Every mower needs a small plate for its rating data, glued into a recess on top of its nose; that makes 2,000 a year. The recess is 18.6 mm long and widens from 38.6 mm at its front to 42.6 mm at its rear, with 4.3 mm corners and a practically flat floor 0.5 mm deep. Nothing covers it, so height over the surface is free, but a sleeve or a cloth must not catch on it. It carries no load. Sun, rain and wet grass reach it for years, and the data must stay legible.

The data must outlast years of weather, so a printed film is out. Aluminium 5052 does not rust and needs no coating for that. At this volume the outline is cut by laser from sheet, without a die, and tumbling takes off the burr. A blank plate would miss its purpose, so the ratings, 25.9 V DC, 75 W and IP44, are engraved by laser 0.2 mm deep in the upper face, after tumbling so that this does not blur them. The letters are 3.3 mm high, in strokes 0.3 mm wide, and read from ahead of the nose. The front 7 mm of the face stays free for the maker's name, the type and the serial number, which the laser adds in the same pass; the program leaves them out, as the number differs on every plate.

The plate follows the recess with 0.3 mm of play all round: 18 mm long, 38 to 42 mm wide, with 4 mm corners. The play lets it drop in without force and gives surplus glue somewhere to go. The taper also shows which way round it belongs.

It is 1 mm thick. That keeps it flat while it is handled and glued, and leaves it standing 0.5 mm proud; the tumbled edge is too low and too smooth to catch a sleeve.

The model, in build123d:

```python
"""Type plate."""

import math
from build123d import *

PLATE_PLAN = [(-9, 19, 4), (9, 21, 4)]
PLATE_T = 1.0
RATINGS = ["25.9 V DC", "75 W IP44"]  # engraved by laser after tumbling; they read from ahead of the nose
ENGRAVED, STROKE = 0.2, 0.3  # depth and width of the letters' strokes
GRID, LETTER_PITCH, LINE_PITCH, FIRST_LINE = 0.5, 3.0, 5.0, 4.0
LETTERS = {  # strokes through points of a grid 4 wide and 6 high, two digits to a point
    " ": "", ".": "2021", "2": "064643030040", "4": "060242 4640", "5": "460603434000", "7": "064610", "9": "430306464000",
    "C": "46060040", "D": "00062644422000", "I": "2620", "P": "0006464303", "V": "062046", "W": "0610243046",
}
UP = (0, 0, 1)


def both(half):
    """A whole plan from the corners of its right half."""
    return half + [(x, -y, r) for x, y, r in half[::-1] if y]


def outline(plan, inset=0.0, z=0.0, least=0.8):
    """Straights and arcs through the corners (x, y, radius) of a plan, set in by inset; no radius falls under least."""
    points = [Vector(x, y, z) for x, y, _ in plan]
    hand = math.copysign(1, sum(a.X * b.Y - b.X * a.Y for a, b in zip(points, points[1:] + points[:1])))
    arcs = []
    for k, corner in enumerate(points):
        come, go = (corner - points[k - 1]).normalized(), (points[(k + 1) % len(points)] - corner).normalized()
        turn = math.atan2(come.cross(go).Z, come.dot(go))
        corner = corner + (Vector(UP).cross(come + go)).normalized() * (hand * inset / math.cos(turn / 2))
        radius = max(plan[k][2] - inset * hand * math.copysign(1, turn), least)
        run = radius * abs(math.tan(turn / 2))
        arcs.append((corner - come * run, corner + (go - come).normalized() * radius * (1 / math.cos(turn / 2) - 1), corner + go * run))
    edges = []
    for arc, following in zip(arcs, arcs[1:] + arcs[:1]):
        edges.append(Edge.make_three_point_arc(*arc))
        if (following[0] - arc[2]).length > 1e-6:
            edges.append(Edge.make_line(arc[2], following[0]))
    return Wire(edges)


def strokes():
    """Both ends of every straight stroke of the ratings."""
    ends = []
    for row, text in enumerate(RATINGS):
        for k, letter in enumerate(text):
            corner = Vector((k - (len(text) - 1) / 2) * LETTER_PITCH - 2 * GRID, FIRST_LINE - row * LINE_PITCH)
            for run in LETTERS[letter].split():
                points = [corner + Vector(int(x), int(y)) * GRID for x, y in zip(run[::2], run[1::2])]
                ends += zip(points, points[1:])
    return ends


with BuildPart() as plate:
    extrude(Face(outline(both(PLATE_PLAN))), amount=PLATE_T, dir=UP)
    with BuildSketch(Plane(origin=(0, 0, PLATE_T), x_dir=(0, -1, 0), z_dir=UP)):
        for a, b in strokes():
            SlotCenterPoint((a + b) / 2, b, STROKE)
    extrude(amount=-ENGRAVED, mode=Mode.SUBTRACT)

result = plate.part
```
